- Brings the light of four small green lamps out through the top of a quadcopter's front arm, as green spots seen from above and from the side.
- Datum: x along the arm from the first spot, z = 0 at the seam of the shells, mm.
- Upper shell: 1.9 mm holes at x = 0, 2.6, 5.2 and 7.8. Its outer surface there is at z = 5.3, 4.9, 4.6 and 4.1. Inside, two cross ribs at x = 1.3 and 6.5 end at z = 1.
- Lamps: at the same x, 0.55 to one side, on a circuit strip whose top is at z = -0.9. The strip lies loose in its seat and must not lift out.
- Fitted from inside before the shells are closed, and it has to stay in the upper shell when they are opened.
- 200,000 a year, two on each craft.

Four loose pins would mean four tiny pieces to place in each arm, so one bar joins them. Green-tinted polycarbonate is clear, tough and mouldable at this size, and the tint matches the lamps.

The bar is 10.2 mm long, 1.9 wide and 1 thick. Its top meets the shell's two ribs at z = 1, which sets the height, and glue holds it there. Its width covers the 0.55 mm by which the lamps are offset.

Each pin is 1.6 mm at the shell's surface, an easy fit in the 1.9 mm hole. The surface falls along the arm, so each pin has its own length, and each ends in a dome 0.5 mm proud that can be seen from the side. The pins widen slightly toward the bar, for draft.

Two short legs under the bar, in line with the ribs and between the lamps, end 0.15 mm above the strip. They keep it in its seat without pressing on it.

The model, in CadQuery:

```python
"""Green light pipe."""

from math import atan2, cos, hypot, radians, sin, sqrt, tan
import cadquery as cq

ARM_HALF = 4
NOSE_WAIST = 19.4
DRAFT = 1
RIB_DRAFT = 0.75
SEAT_PLAY = 0.15  # round a board or bought part in its seat
RIM_H = 1.4
FLANK_ANGLE = 44
DECK_H = 8.5
DECK_FALL = 0.137
LAMPS = [23.4 + 2.6 * k for k in range(4)]  # along the arm
PIPE_ASIDE = 1.75
PIPE_D = 1.6
PIPE_CROWN = 0.5
BAR_W, BAR_T, BAR_END = 1.9, 1, 1.2
STRIP_Z = -1.7
ARM_RIBS = ((LAMPS[0] + LAMPS[1]) / 2, (LAMPS[2] + LAMPS[3]) / 2)
PCB_T = 0.8


def slope(degrees):
    return tan(radians(degrees))


def deck_height(radius):
    return DECK_H - DECK_FALL * radius


def shoulder_height(along, aside, waist):
    """The height of the arm's top at a point; along and waist are measured from the craft's middle, waist to the shell's edge between two arms."""
    radius = (waist - sqrt(2) * ARM_HALF) / (sqrt(2) - 1)
    centre = (waist + radius) / sqrt(2)
    return min(deck_height(along), RIM_H + (hypot(centre - along, centre - aside) - radius) * slope(FLANK_ANGLE))


def drafted(length, width, height, draft=RIB_DRAFT):
    """A rib or block that stands on z = 0 and narrows toward its free end; a negative height hangs down."""
    return (
        cq.Workplane("XY")
        .workplane(invert=height < 0)
        .rect(length, width)
        .extrude(abs(height), taper=draft)
    )


waist = NOSE_WAIST

first, length = LAMPS[0], LAMPS[-1] - LAMPS[0]
pipe = drafted(length + 2 * BAR_END, BAR_W, BAR_T, DRAFT).translate((length / 2, 0, 0))

for at in ARM_RIBS:
    rib = drafted(1.2, BAR_W - 0.4, STRIP_Z + PCB_T + SEAT_PLAY, DRAFT)
    pipe = pipe.union(rib.translate((at - first, 0, 0)))

for at in LAMPS:
    top, r = shoulder_height(at, PIPE_ASIDE, waist), PIPE_D / 2
    crown_r = (r**2 + PIPE_CROWN**2) / (2 * PIPE_CROWN)
    half = atan2(PIPE_CROWN, r)  # half the crown's arc
    light = (
        cq.Workplane("XZ", origin=(at - first, 0, 0))
        .moveTo(0, BAR_T)
        .lineTo(r + (top - BAR_T) * slope(RIB_DRAFT), BAR_T)
        .lineTo(r, top)
        .threePointArc(
            (crown_r * sin(half), top + PIPE_CROWN - crown_r * (1 - cos(half))),
            (0, top + PIPE_CROWN),
        )
        .close()
        .revolve(360, (0, 0, 0), (0, 1, 0))
    )
    pipe = pipe.union(light)

result = pipe
```
